At the back of an open wafer cassette two upright posts stand free of each other, and the body can rack sideways. Design the piece that ties them together and closes the rear.

Heights are from the table, widths from the middle. The posts' rear faces are flat and in one plane. They reach from 128 to 155 mm on each side, and up to 187 mm. Each has two M3 threaded inserts, 132 mm from the middle, at heights of 20 and 150 mm. The frames' rear edge comes within 19 mm of that plane; stay behind it, and add no more than 15 mm to the depth.

The body is squared with gauges before this piece goes on, so its holes must accept small errors in position. It must let charge pass to the posts, and stand washing at 60 °C. Yearly need: 3,000.

A flat sheet resists racking in its own plane, and needs no bends here because both posts share one plane. I use 2 mm 5052-H32 aluminium, laser cut. At 3,000 a year that avoids a press tool. It adds only 2 mm behind the posts, plus the screw heads.

The outline is 276 x 162 mm, centred on the four screws. It overlaps each post by 10 mm and leaves 6 mm from hole centre to side edge, and 16 mm to the top and bottom edges. Set between heights of 4 and 166 mm, it stays off the table. Corners have 3 mm radii for handling.

The holes are 3.8 mm for M3. The 0.4 mm of room all round lets the squared body keep its shape when the screws are tightened. The sheet is left bare, since an anodised face would insulate it.

The part in CadQuery (millimetres):

```python
"""Rear cover, drawn lying flat. The origin is midway between the four screws, 85 mm above the table,
on the face that meets the posts; z points to the rear."""

import cadquery as cq

M3_CLEAR = 3.8
COVER_W = 276
COVER_H = 162
COVER_T, COVER_R, COVER_SCREW_X, COVER_SCREWS = 2, 3, 132, 130

result = (
    cq.Workplane("XY")
    .box(COVER_W, COVER_H, COVER_T, centered=(True, True, False))
    .edges("|Z")
    .fillet(COVER_R)
    .faces(">Z")
    .workplane(origin=(0, 0, COVER_T))
    .rarray(2 * COVER_SCREW_X, COVER_SCREWS, 2, 2)
    .hole(M3_CLEAR)
)
```
